- Keeps a guide wheel at the right distance from its carriage plate, on a fixed M5 axle screw.
- One end lies on a steel washer, 10 across with a 5.3 bore.
- The other end presses on a 625 bearing's inner ring, 8.5 across. The parts beyond a diameter of 9.1 turn and must not be touched.
- Distance between washer and ring: 8.5.
- The screw clamps the stack with 500 N, permanently.
- Quantity: 16,000 a year, as cheap as possible; the maker can afford a small, simple mould.
- Room temperature, dry.

At 16,000 a year, a plain sleeve pays for a small mould with one core pin. Acetal is stiff enough for the clamp load and moulds well at this size.

The spacer is 8.5 long. Its wide end is 8.5 across with a 5.4 bore. Both surfaces taper by 0.6°, in the same direction, so the part leaves the cavity and the core pin while its wall stays about 1.55 thick.

The wide end goes on the washer. The narrow end, 8.3 across, goes on the bearing, where it stays within the inner ring. Its bore is still 5.2, so the M5 screw passes.

The narrow end has 33 mm², so 500 N gives 15 MPa. Acetal takes that, but creeps: its stiffness of about 2,800 MPa acts like some 1,400 after 1,000 hours. The spacer is much the softest part of the stack, so the clamp force falls to about half, some 250 N. The axle's lock nut stays on without that force, and is tightened again if a wheel gets loose. The gate is on the outside, at the wide end's rim, where the mould parts and its stub keeps clear of both clamped faces.

The part in FreeCAD (millimetres):

```python
"""Spacer. Its wider end, on z = 0, lies on the plate's washer; the other touches only the bearing's inner ring."""

import math
import FreeCAD as App
import Part
from FreeCAD import Vector

SPACER_D, SPACER_BORE, SPACER_L, SPACER_DRAFT = 8.5, 5.4, 8.5, 0.6

taper = SPACER_L * math.tan(math.radians(SPACER_DRAFT))
outer = Part.makeCone(SPACER_D / 2, SPACER_D / 2 - taper, SPACER_L)
bore = Part.makeCone(SPACER_BORE / 2, SPACER_BORE / 2 - taper, SPACER_L)
spacer = outer.cut(bore)

result = spacer
Part.show(result)
```
